This housing joins a robot's upper arm to its rolling forearm; 300 are needed a year, and its weight hangs on the shoulder drive. From the elbow axis (x forward, y left, z up) it takes the elbow reducer at y −52 (pilot 151, twelve M8 on 168), its motor at y 25 (pilot 95, four M8 on 115), a roll reducer at x 190, z 140 (pilot 120, twelve M6 on 133), and the roll motor at x 103, y 66, z 140 (pilot 80, four M6 on 100). The roll motor's 72 mm pinion drives a 66 mm gear, whose 52 mm bearing sits at x 114 to 121 on the roll axis; two 30 mm stop pins enter 58 deep from y −72 at (x 103, z 67) and (x 17, z 122), and the housing bears 1500 Nm about the elbow, 970 Nm of forearm tilt, 19 kN on a pin, grease inside and coolant outside. Two 45 mm shaft seals sit in it: one on the elbow motor's gear at y 11 to 18, and one on the roll axis at x 106.5 to 113.5, round a 32 mm cable sleeve. A cable bracket is held by two M5 screws at x 103, z 170, y −40 and −64, and an 8 mm pin that sets the elbow to zero enters from y −54 at (x 50, z −87).

Two axes at right angles, 140 mm apart, an offset motor and a closed gear room call for one cored casting. A356 keeps the weight off the shoulder, and sand moulds suit 300 a year. The mould parts through the roll axis and draws along y.

With its draft, the elbow barrel is 184 mm across at the reducer's seat, which leaves 16 mm round the 151 pilot. The roll housing is 150 mm across and leaves 15 mm round its 120 pilot. The elbow reducer's M8 threads are 20 mm deep, 2.5 diameters, because they hold in aluminium. Each stop pin has a 56 mm boss, so 13 mm of metal surrounds it, and a rib ties both bosses to the body.

Forearm tilt pulls hardest where the web meets the gear case. Two haunches with radii of 22 and 30 mm lead the web round that corner. The gear bearing's seat is bored from the front with the reducer's pilot, so the two are concentric. Threaded ports serve for filling, venting and draining grease.

CAD program (FreeCAD, mm):

```python
"""Elbow housing."""

import math
import FreeCAD as App
import Part
from FreeCAD import Vector

ELBOW_RISE = 140
ARM_Y = -100  # output faces of the shoulder and elbow reducers, on the robot's right
STOCK = 3  # on cast faces that are machined
DRAFT = 1.2  # on cast walls
PRINT = 35  # length of core prints
LEAD_IN = 0.8
PITCH = {3: 0.5, 4: 0.7, 5: 0.8, 6: 1.0, 8: 1.25, 10: 1.5, 12: 1.75}
TAP_DRILL = {3: 2.5, 4: 3.3, 5: 4.2, 6: 5.0, 8: 6.8, 10: 8.5, 12: 10.2}
GREASE_THREAD = (10, 1)
SEAT_PLAY = 0.01  # of a bearing's standing ring in its H7 seat
THIN_ROOM = 1.6
POINT = math.tan(math.radians(20))  # height of a 140 degree drill point, for each mm of radius
MARK, MARK_DEPTH, ZERO_PIN = 3, 6, 8  # notches and pin holes by which the axes are set to zero
BUFFER = (26, 26)  # the second is a stop pin's height above its boss; the first is not used here
J3_SHANK = (30, 58)


def polar(radius, angle):
    return radius * math.cos(math.radians(angle)), radius * math.sin(math.radians(angle))


class Ring:
    """A bolt circle: so many screws of that size, the first at the start angle."""

    def __init__(self, count, circle, size, start=0):
        self.size = size
        self.spots = [polar(circle / 2, start + 360 * k / count) for k in range(count)]


class Reducer:
    """Sizes of a reducer of that class, to be checked against the supplier's drawing; lengths run from its output face toward the motor."""

    def __init__(self, pilot, length, seat, case_bolts):
        self.pilot = pilot
        self.length = length
        self.seat = seat  # the flange's face toward the motor
        self.case_bolts = case_bolts


class Motor:
    """A servo motor of a standard frame."""

    def __init__(self, flange, pilot, bolts):
        self.flange = flange
        self.pilot = pilot
        self.bolts = bolts


J3 = Reducer(151, 69, 48, Ring(12, 168, 8, 15))
J4 = Reducer(120, 58, 32, Ring(12, 133, 6, 15))
MOTOR_1500W = Motor(100, (95, 3), Ring(4, 115, 8, 45))
MOTOR_1KW = Motor(86, (80, 3), Ring(4, 100, 6, 45))


def plane(origin, x_dir, z_dir):
    """The placement that takes XY to the plane."""
    x_dir, z_dir = Vector(*x_dir), Vector(*z_dir)
    return App.Placement(Vector(*origin), App.Rotation(x_dir, z_dir.cross(x_dir), z_dir, "ZXY"))


def left(y, x=0, z=0):
    return plane((x, y, z), (1, 0, 0), (0, 1, 0))


def right(y, x=0, z=0):
    return plane((x, y, z), (1, 0, 0), (0, -1, 0))


def front(x, y=0, z=0):
    return plane((x, y, z), (0, 1, 0), (1, 0, 0))


def back(x, y=0, z=0):
    return plane((x, y, z), (0, 1, 0), (-1, 0, 0))


def spun(angle):
    """A turn about a plane's normal, to put the seam of a turned solid where it is cut away or covered."""
    return App.Placement(Vector(0, 0, 0), App.Rotation(Vector(0, 0, 1), angle))


def radial(axis, radius, angle, height):
    """The plane that touches a cylinder round that plane's normal."""
    return axis * plane((*polar(radius, angle), height), (0, 0, 1), (*polar(1, angle), 0))


def outline(points):
    """The edges of a closed profile, counterclockwise, through points (x, y), or (x, y, radius) where the corner is rounded."""
    corners = [Vector(p[0], p[1], 0) for p in points]
    if sum(a.x * b.y - b.x * a.y for a, b in zip(corners, corners[1:] + corners[:1])) < 0:
        return outline(points[::-1])
    bends = []
    for k, p in enumerate(points):
        corner = corners[k]
        if len(p) == 2:
            bends.append([corner])
            continue
        a = (corners[k - 1] - corner).normalize()
        b = (corners[(k + 1) % len(corners)] - corner).normalize()
        half = a.getAngle(b) / 2
        reach = p[2] / math.tan(half)
        middle = corner + (a + b).normalize() * (p[2] / math.sin(half) - p[2])
        bends.append([corner + a * reach, middle, corner + b * reach])
    edges = []
    for bend, following in zip(bends, bends[1:] + bends[:1]):
        if len(bend) == 3:
            edges.append(Part.Arc(*bend).toShape())
        edges.append(Part.LineSegment(bend[-1], following[0]).toShape())
    return edges


def turned(profile, place=App.Placement()):
    """The solid of a profile (radius, height) about the plane's normal."""
    face = Part.Face(Part.Wire(outline(profile)))
    face.rotate(Vector(0, 0, 0), Vector(1, 0, 0), 90)
    return face.revolve(Vector(0, 0, 0), Vector(0, 0, 1), 360).transformed(place.toMatrix())


def tapered(profile, height, angle=DRAFT):
    """A counterclockwise profile in XY drawn up along Z with draft; its arcs must meet their neighbours smoothly."""
    inset = height * math.tan(math.radians(angle))
    up, rise = Vector(0, 0, 1), Vector(0, 0, height)
    near, far = [], []
    for before, after in zip(profile[-1:] + profile[:-1], profile):
        a = before.tangentAt(before.LastParameter)
        b = after.tangentAt(after.FirstParameter)
        start = after.valueAt(after.FirstParameter)
        near.append(start)
        far.append(start + rise + up.cross(a + b) * (inset / (1 + a.dot(b))))
    faces, rim = [], []
    for k, edge in enumerate(profile):
        j = (k + 1) % len(profile)
        if isinstance(edge.Curve, Part.Circle):
            first, last = edge.FirstParameter, edge.LastParameter
            half = (first + last) / 2
            middle = edge.valueAt(half) + rise + up.cross(edge.tangentAt(half)) * inset
            rim.append(Part.Arc(far[k], middle, far[j]).toShape())
            slope = Part.LineSegment(near[k], far[k]).toShape()
            faces.append(slope.revolve(edge.Curve.Center, edge.Curve.Axis, math.degrees(last - first)))
        else:
            rim.append(Part.LineSegment(far[k], far[j]).toShape())
            faces.append(Part.Face(Part.makePolygon([near[k], near[j], far[j], far[k], near[k]])))
    faces += [Part.Face(Part.Wire(profile)), Part.Face(Part.Wire(rim))]
    body = Part.makeSolid(Part.makeShell(faces))
    if body.Volume < 0:
        body.reverse()
    return body


def rounded(body, edge):
    """Rounds the edge of the top face."""
    end = max(body.Faces, key=lambda f: f.CenterOfMass.z)
    return body.makeFillet(edge, end.Edges)


def drafted(place, points, height, edge=0, angle=DRAFT):
    """An outline drawn along the plane's normal with draft, and the far edge rounded."""
    body = tapered(outline(points), height, angle)
    if edge:
        body = rounded(body, edge)
    return body.transformed(place.toMatrix())


def spread(points, reach):
    """An outline (x, z) on the parting, drawn both ways with draft."""
    return drafted(right(0), points, reach).fuse(drafted(left(0), [(x, -z) for x, z in points], reach))


def slab(x0, x1, y0, y1, radius=0):
    """A rectangle by its limits."""
    return [(x, y, radius) if radius else (x, y) for x, y in ((x0, y0), (x1, y0), (x1, y1), (x0, y1))]


def holes(place, spots, d, depth, kind="tap"):
    """Blind holes into a plane, with the drill's point: "tap" or "ream"."""
    r = d / 2
    core = (TAP_DRILL[d] if kind == "tap" else d - 0.2) / 2
    drilled = depth + (2.5 * PITCH[d] if kind == "tap" else 2)
    cutter = turned([(0, 1), (r, 1), (r, -depth), (core, -depth), (core, -drilled), (0, -drilled - core * POINT)])
    return [cutter.transformed((place * App.Placement(Vector(x, y, 0), App.Rotation())).toMatrix()) for x, y in spots]


def tapped(place, ring, depth):
    return holes(place, ring.spots, ring.size, depth)


def grease_ports(place, spots, wall):
    """Holes for DIN 906 taper plugs and DIN 71412 nipples."""
    return [Part.makeCylinder(GREASE_THREAD[0] / 2, wall + 2, Vector(x, y, -wall - 1)).transformed(place.toMatrix()) for x, y in spots]


def seat(place, face, steps=(), clear=STOCK + 2):
    """A faced disc with stepped bores (diameter, depth), each with a lead-in; clear: the height cut above the face."""
    profile, level = [(0, clear), (face / 2, clear), (face / 2, 0)], 0
    for d, depth in steps:
        profile += [(d / 2 + LEAD_IN, -level), (d / 2, -level - LEAD_IN), (d / 2, -depth)]
        level = depth
    return turned(profile + [(0, -level)], place)


def flat(place, length, width, clear=STOCK + 3, radius=0):
    """A pad that is milled flat over that length and width; radius: the cutter's, where it is closed in."""
    face = Part.Face(Part.Wire(outline(slab(-length / 2, length / 2, -width / 2, width / 2, radius))))
    return face.extrude(Vector(0, 0, clear)).transformed(place.toMatrix())


def mark(place, depth=MARK_DEPTH, length=5):
    """A zero mark: a notch that runs out along the plane's X from its round end at the origin."""
    end = Part.makeCylinder(MARK / 2, depth + 1, Vector(0, 0, -depth))
    notch = end.fuse(Part.makeBox(length, MARK, depth + 1, Vector(0, -MARK / 2, -depth))).removeSplitter()
    return notch.transformed(place.toMatrix())


INPUT_SEAL = (32, 45, 7)  # sleeve, outside, width


def seal_depth(motor):
    return motor.pilot[1] + 4 + INPUT_SEAL[2]


def motor_seat(place, motor, wall):
    """The pilot of a motor, the seat of the lip seal on its input gear, and the way on through the wall."""
    sleeve, outside, _ = INPUT_SEAL
    return seat(place, motor.pilot[0] + 4, ((motor.pilot[0], motor.pilot[1] + 2), (outside, seal_depth(motor)), (sleeve + 4, wall + 1)))


def case_depth(reducer):
    return reducer.length - reducer.seat + 4


def case_seat(place, reducer, face, clear=STOCK + 2):
    return seat(place, face, ((reducer.pilot, case_depth(reducer)),), clear)


J3_ZERO = (100, 30)  # a pin passes through the arm into an ear of the elbow, with J3 square: radius, angle ahead of the arm
ELBOW_R, ELBOW_FACE_R, ELBOW_FACE, J3_MOTOR_Y = 93, 84, 18, 25
ROLL_R, GEAR_CASE_R, GEAR_CASE_X = 75, 63, (103, 154)
J4_OUTPUT_X = 222
ROLL_MODULE, ROLL_TEETH, PINION_ROOM = 1.5, (46, 42), (74, 45)  # on the motor and on the reducer; across, deep
J4_MOTOR_Y = ROLL_MODULE * sum(ROLL_TEETH) / 2
GEAR_ROOM = (51, 123)  # radius, rear wall
ROLL_BEARING, ROLL_BEARING_X, SLEEVE_SEAL_X = (40, 52, 7), 121, 106.5  # 6808, behind the roll gear
SLEEVE = (28, 32)  # bore, outside
ELBOW_WEB = (183, 74)  # where the web's front edge meets the roll housing
ELBOW_HAUNCHES = ((((62, 78), (62, 91), (100, 94, 22), (108, 122, 4), (126, 122, 4), (126, 78)), 66), (((50, 78), (50, 91), (90, 96, 30), (105, 124), (115, 124), (115, 78)), 27))
ELBOW_POCKETS = (((84, 30, 4), (97, 16, 4), (116, 48, 4), (92, 48, 4)), ((58, 58, 4), (88, 56, 4), (92, 78, 4), (44, 72, 4)), ((97, 56, 4), (126, 56, 4), (140, 68, 4), (100, 74, 4)))
J3_STOP_R, J3_STOP_ANGLES, BUFFER_BOSS = 123, (33, 82), 28  # the pins meet the arm's edges 5 degrees past each end
J3_BUFFERS = tuple(polar(J3_STOP_R, angle) for angle in J3_STOP_ANGLES)
BUFFER_RIB = ((-30, 80), (-8, 120), (42, 120), (80, 80))
J3_EAR = polar(J3_ZERO[0], J3_ZERO[1] - 90)
BRACKET_RISE, BRACKET_SCREWS = 20, ((-40, -10), (-64, -10))  # above the roll axis, and so clear of the arm; a straight driver passes over the stop's boss
BRACKET_PAD = (74, 16, 44)  # wide, and its edges above the roll axis
J3_SEAT_Y, J4_SEAT_X = ARM_Y + J3.seat, J4_OUTPUT_X - J4.seat
J3_BUFFER_Y = ARM_Y + BUFFER[1] + 2
J4_MOTOR_FACE = back(GEAR_CASE_X[0], J4_MOTOR_Y, ELBOW_RISE)
ROLL_BACK = back(GEAR_CASE_X[0], 0, ELBOW_RISE)
ELBOW_RIGHT = [
    # J3 case seat
    case_seat(right(J3_SEAT_Y) * spun(180), J3, 2 * ELBOW_R + 2, J3_SEAT_Y - J3_BUFFER_Y + STOCK),
    # J3 case bolts
    *tapped(right(J3_SEAT_Y), J3.case_bolts, 20),
    # stop pins' sockets
    *(seat(right(J3_BUFFER_Y, *spot), 2 * BUFFER_BOSS + 2, (J3_SHANK,)) for spot in J3_BUFFERS),
    # J3 zero pin
    *holes(right(J3_SEAT_Y - 2), (J3_EAR,), ZERO_PIN, 12, "ream"),
]
ELBOW_LEFT = [
    # J3 motor face
    seat(left(J3_MOTOR_Y), 144),
    # J3 motor seat
    motor_seat(left(J3_MOTOR_Y), MOTOR_1500W, J3_MOTOR_Y - J3_SEAT_Y - case_depth(J3)),
    # J3 motor screws
    *tapped(left(J3_MOTOR_Y), MOTOR_1500W.bolts, 18),
    # J3 grease ports
    *grease_ports(left(ELBOW_FACE), ((0, 66), (-24, 63)), ELBOW_FACE - J3_SEAT_Y - case_depth(J3)),
]
ELBOW_FRONT = [
    # J4 case seat
    case_seat(front(J4_SEAT_X, 0, ELBOW_RISE), J4, 2 * ROLL_R + 4),
    # J4 case bolts
    *tapped(front(J4_SEAT_X, 0, ELBOW_RISE), J4.case_bolts, 17),
    # seats of gear bearing and sleeve seal
    seat(front(ROLL_BEARING_X, 0, ELBOW_RISE), ROLL_BEARING[1] + 8, (
        (ROLL_BEARING[1] + SEAT_PLAY, ROLL_BEARING[2]), (INPUT_SEAL[1], ROLL_BEARING_X - SLEEVE_SEAL_X), (SLEEVE[1] + 3, ROLL_BEARING_X - GEAR_CASE_X[0] + STOCK + 2))),
    # J4 zero mark
    mark(front(J4_SEAT_X, ROLL_R - 0.5, ELBOW_RISE)),
]
ELBOW_BACK = [
    # J4 motor face
    flat(back(GEAR_CASE_X[0], J4_MOTOR_Y + 14, ELBOW_RISE + 4), 156, 96, radius=31.5),
    # bracket face
    flat(back(GEAR_CASE_X[0], 0, ELBOW_RISE + BRACKET_PAD[1] + 28.5), 2 * BRACKET_PAD[0] + 4, 63),
    # J4 motor seat
    seat(J4_MOTOR_FACE, MOTOR_1KW.pilot[0] + 2, ((MOTOR_1KW.pilot[0], MOTOR_1KW.pilot[1] + THIN_ROOM), PINION_ROOM)),
    # J4 motor screws
    *tapped(J4_MOTOR_FACE, MOTOR_1KW.bolts, 11.5),
    # bracket screws
    *holes(ROLL_BACK, [(x, y - BRACKET_RISE) for x, y in BRACKET_SCREWS], 5, 11),
    # J4 grease outlet
    *grease_ports(ROLL_BACK, ((0, -40),), GEAR_ROOM[1] - GEAR_CASE_X[0]),
]
MOTOR_BLOCK = MOTOR_1KW.flange / 2 + 7, J4_MOTOR_Y + MOTOR_1KW.flange / 2 + 3  # half its height; its side
GEAR_PORTS = [
    # J4 grease inlet
    *grease_ports(radial(front(0, 0, ELBOW_RISE), ROLL_R, 45, GEAR_CASE_X[1] + 5), ((0, 0),), ROLL_R - GEAR_ROOM[0]),
    # J4 grease vent
    *grease_ports(radial(front(0, 0, ELBOW_RISE), ROLL_R, 80, GEAR_CASE_X[1] + 5), ((0, 0),), ROLL_R - GEAR_ROOM[0]),
    # pinion's drain
    *grease_ports(left(MOTOR_BLOCK[1], GEAR_CASE_X[1] - 16, ELBOW_RISE - 29), ((0, 0),), 32),
]


def elbow_skin():
    """The elbow housing as cast, outside: drawn along Y and parted through the roll axis."""
    parting, axis, rear = right(0), front(0, 0, ELBOW_RISE), GEAR_CASE_X[0] - 4

    def web(radius, sweep, height, edge, to_left=False):
        outward = Vector(*polar(1, 90 + sweep), 0)
        start = outward * radius
        chord = Vector(*ELBOW_WEB, 0) - start
        bend = chord.dot(chord) / (2 * chord.dot(outward))
        centre = start + outward * bend
        crest = centre + Vector(0, bend, 0)
        boss = (Vector(0, radius, 0), Vector(*polar(radius, 90 + sweep / 2), 0), start)
        sweep_up = (start, centre + Vector(*polar(bend, sweep / 2), 0), crest)
        path = [crest, crest + Vector(10, 0, 0), Vector(crest.x + 10, 120, 0), Vector(rear + 12, 120, 0), Vector(rear + 12, radius, 0), Vector(0, radius, 0)]
        pieces = [boss, sweep_up, *zip(path, path[1:])]
        if to_left:  # where the plane's Y points down
            pieces = [[Vector(p.x, -p.y, 0) for p in piece[::-1]] for piece in pieces[::-1]]
        profile = [(Part.Arc(*piece) if len(piece) == 3 else Part.LineSegment(*piece)).toShape() for piece in pieces]
        # the front edge, with its own draft
        beyond = Part.makeBox(200, 400, 200, Vector(ELBOW_WEB[0], -200, -100))
        beyond.rotate(Vector(ELBOW_WEB[0], 0, 0), Vector(0, 1, 0), -DRAFT)
        body = rounded(tapered(profile, height).cut(beyond), edge)
        return body.transformed((left(0) if to_left else parting).toMatrix())

    barrel = turned([(0, rear - 5), (GEAR_CASE_R, rear - 5), (GEAR_CASE_R, GEAR_CASE_X[1] - 14, 8), (ROLL_R, GEAR_CASE_X[1] - 2, 8), (ROLL_R, J4_SEAT_X + 10), (0, J4_SEAT_X + 10)], axis * spun(238))
    barrel = barrel.common(spread(slab(GEAR_CASE_X[0] + 0.5, J4_SEAT_X + 3.6, 0, 2 * ELBOW_RISE), ROLL_R + 5))

    skin = web(ELBOW_R, 260, 2.5 - J3_SEAT_Y, 1.5).fuse(web(ELBOW_FACE_R, 251, ELBOW_FACE, 5, to_left=True)).removeSplitter()
    skin = skin.cut([drafted(right(ELBOW_FACE + 1), pocket, 13, 2, 4) for pocket in ELBOW_POCKETS])
    skin = skin.fuse(barrel).removeSplitter()
    skin = skin.fuse([drafted(parting, points, width, 2, 1.5) for points, width in ELBOW_HAUNCHES]).removeSplitter()
    half, side = MOTOR_BLOCK
    skin = skin.fuse(drafted(left(0), slab(rear - 0.5, GEAR_CASE_X[1] + 2, -ELBOW_RISE - half, -ELBOW_RISE + half, 5), side, 1)).removeSplitter()
    skin = skin.fuse(drafted(parting, slab(rear - 0.5, rear + 22, ELBOW_RISE + BRACKET_PAD[1], ELBOW_RISE + BRACKET_PAD[2], 3), BRACKET_PAD[0], 1)).removeSplitter()

    # the motor's pad, with a fillet where it meets the casting
    half = MOTOR_1500W.flange / 2 + 2.5
    skin = skin.fuse(drafted(left(ELBOW_FACE - 2), slab(-half, half, -half, half, 12), J3_MOTOR_Y + STOCK - ELBOW_FACE + 2, angle=3)).removeSplitter()
    foot = []
    for e in skin.Edges:
        box = e.BoundBox
        level = abs(box.YMin - ELBOW_FACE) < 0.1 and abs(box.YMax - ELBOW_FACE) < 0.1
        if level and max(-box.XMin, box.XMax, -box.ZMin, box.ZMax) < half + 1:
            foot.append(e)
    skin = skin.makeFillet(4, foot)

    boss = [(0, 0), (BUFFER_BOSS + 1.5, 0), (BUFFER_BOSS, 2 - J3_BUFFER_Y, 1), (0, 2 - J3_BUFFER_Y)]
    skin = skin.fuse([drafted(parting, BUFFER_RIB, -J3_BUFFER_Y - 4, 1.5), *(turned(boss, right(0, *spot)) for spot in J3_BUFFERS)]).removeSplitter()
    ear = turned([(0, 0), (12, 0), (10.8, 2 - J3_SEAT_Y, 1), (0, 2 - J3_SEAT_Y)], right(0, J3_EAR[0], J3_EAR[1]) * spun(120))
    return skin.fuse(ear).removeSplitter()


def elbow_room():
    """The gear room of the roll axis, with a print at each end."""
    r, rear = GEAR_ROOM
    return turned([(0, rear - 20 - PRINT), (14, rear - 20 - PRINT), (14, rear), (r, rear, 3), (r + 1, J4_SEAT_X + PRINT), (0, J4_SEAT_X + PRINT)], front(0, 0, ELBOW_RISE))


elbow = elbow_skin().cut(elbow_room())
for setting in (ELBOW_RIGHT, ELBOW_LEFT, ELBOW_FRONT, ELBOW_BACK, GEAR_PORTS):
    elbow = elbow.cut(setting).removeSplitter()

result = elbow
Part.show(result)
```
